This is the housing between a camera head's foot and its pan motor. Datum: pan axis, at the lower end; y backward.

- Below: the foot's spigot, 46.9 x 52.9 mm, centred at y = 14 and 9 mm high, with M3 threads in both sides at y = 4 and 24, z = 4.5.
- Above, at z = 47.5: the motor, 60 mm in diameter, with a 46 mm recess and four M3 threads at radius 27.4, on the diagonals. Its 42 mm circuit board needs 5 mm of room below that face.
- On the axis: a slip ring, 12.5 mm in diameter and 19 long, hangs from two M2 screws 18 mm apart.
- Beside it: the motor's harness, 4.5 mm wide in a 6 mm bush, rises from the controller to the circuit board at radius 21.5, on the diagonal toward +x and +y.
- In front: a 26 mm thumb wheel centred at y = -20, z = 19 to 34. Behind: a display at z = 24. Both have plugs up to 6 mm.
- Accessories: an M3 screw each side at x = ±30, z = 43.

A controller and its leads fill the inside. Worst tipping moment at the foot: 44 N m. 60 a year.

The column is a box with a lid, milled from one block so that the motor's seat is square to the foot. The box is 50 x 56 mm with 14 mm corners and 1.5 mm walls. That large section carries 44 N m at roughly 20 MPa, even with the front wall opened for the thumb wheel.

The motor is wider than the box, so the top 8.5 mm grows to a 60 mm disc with flat pads at its sides. The pads take the accessory threads, and the rim takes the motor's screws from below.

A 42 mm recess, 5.5 mm deep, clears the circuit board. Under it a 3 mm deck carries the slip ring, with an 8 mm hole on the axis. Lips 1.2 mm high centre the motor over the slip ring, and gaps in them let the harness through.

The wheel gets a 27 x 18 mm window. Two 6.5 mm holes pass the plugs of wheel and display, so their leads need no soldering in place.

CAD program (OpenSCAD, mm):

```openscad
// Column.

$fn = 96;
eps = 0.01;

PITCH = 0.5;  // M3, metric coarse
CLEAR = 3.4;  // M3
COLUMN_W = 50;
COLUMN_L = 56;
COLUMN_Y = 14;
COLUMN_R = 14;
COLUMN_WALL = 1.5;
COLUMN_BACK = COLUMN_Y + COLUMN_L / 2;
COLUMN_NECK = 39;
COLUMN_H = 47.5;
COLUMN_DECK = 3;
COLUMN_SPIGOT_H = 1.2;
COLUMN_SCREW_Y = [4, 24];
COLUMN_SCREW_Z = 4.5;
COLUMN_PAD = 26;
COLUMN_PAD_Z = 43;
COLUMN_PAD_THREAD = 5;
LEAD_HOLE_D = 6.5;  // the hole passes a JST SH plug
SLIP_RING_PITCH = 18;
SLIP_RING_HOLE_D = 8;
DECK_HOLE_R = 21.5;
DECK_HOLE_D = 6;
DIAL_D = 26;
DIAL_Z = 19;
DIAL_H = 15;
DIAL_LEAD = [-5, COLUMN_Y - COLUMN_L / 2, 13];
DRUM_D = 60;
END_RECESS_D = 46;
COLUMN_SCREW_R = 27.4;
WAY_GAP = 20;
DRIVER_D = 42;
PILOT_PLAY = 0.05;
SIDES = [1, -1];

DISPLAY = [0, COLUMN_BACK, 24];  // on the column
PAN_DRUM_TURN = 45;

module rounded_rectangle(w, l, r) {
    offset(r) square([w - 2 * r, l - 2 * r], center = true);
}

module drilled(d, depth) {
    translate([0, 0, -depth]) cylinder(d = d, h = depth + eps);
}

// A blind thread, and the drill's run-out below it.
module tapped(d, pitch, depth) {
    drilled(d, depth);
    drilled(d - pitch, depth + 2 * pitch);
}

module column_section(inset = 0) {
    translate([0, COLUMN_Y])
        rounded_rectangle(COLUMN_W - 2 * inset, COLUMN_L - 2 * inset, COLUMN_R - inset);
}

module body() {
    linear_extrude(COLUMN_H) column_section();

    // carries the pan motor and the side fittings
    translate([0, 0, COLUMN_NECK]) linear_extrude(COLUMN_H - COLUMN_NECK) {
        circle(d = DRUM_D);
        rounded_rectangle(DRUM_D, COLUMN_PAD, 2);
    }

    // lips that centre the pan motor over the slip ring
    translate([0, 0, COLUMN_H - eps]) linear_extrude(COLUMN_SPIGOT_H + eps)
        difference() {
            circle(d = END_RECESS_D - PILOT_PLAY);
            rotate(PAN_DRUM_TURN) square([DRUM_D, WAY_GAP], center = true);
        }
}

module deck_holes() {
    through = COLUMN_H - COLUMN_NECK + eps;

    translate([0, 0, COLUMN_NECK + COLUMN_DECK])
        cylinder(d = DRIVER_D, h = COLUMN_H + COLUMN_SPIGOT_H - COLUMN_NECK - COLUMN_DECK + eps);
    translate([0, 0, COLUMN_H]) {
        drilled(SLIP_RING_HOLE_D, through);
        rotate(PAN_DRUM_TURN) translate([DECK_HOLE_R, 0, 0])
            drilled(DECK_HOLE_D, through);
        for (side = SIDES)
            translate([side * SLIP_RING_PITCH / 2, 0, 0]) drilled(2, through);  // M2
        for (i = [0:3])
            rotate(PAN_DRUM_TURN + i * 90) translate([COLUMN_SCREW_R, 0, 0])
                drilled(CLEAR, through);
    }
}

difference() {
    body();

    translate([0, 0, -eps]) linear_extrude(COLUMN_NECK + eps) column_section(COLUMN_WALL);

    deck_holes();

    // window for the dial
    translate([0, 0, DIAL_Z + DIAL_H / 2]) rotate([90, 0, 0])
        linear_extrude(DRUM_D / 2) rounded_rectangle(DIAL_D + 1, DIAL_H + 3, 2.5);

    // for the leads of display and dial
    translate(DISPLAY) rotate([-90, 0, 0]) drilled(LEAD_HOLE_D, 2 * COLUMN_WALL);
    translate(DIAL_LEAD) rotate([90, 0, 0]) drilled(LEAD_HOLE_D, 2 * COLUMN_WALL);

    for (side = SIDES) {
        for (y = COLUMN_SCREW_Y)
            translate([side * COLUMN_W / 2, y, COLUMN_SCREW_Z]) rotate([0, side * 90, 0])
                drilled(CLEAR, 3);
        translate([side * DRUM_D / 2, 0, COLUMN_PAD_Z]) rotate([0, side * 90, 0])
            tapped(3, PITCH, COLUMN_PAD_THREAD);
    }
}
```
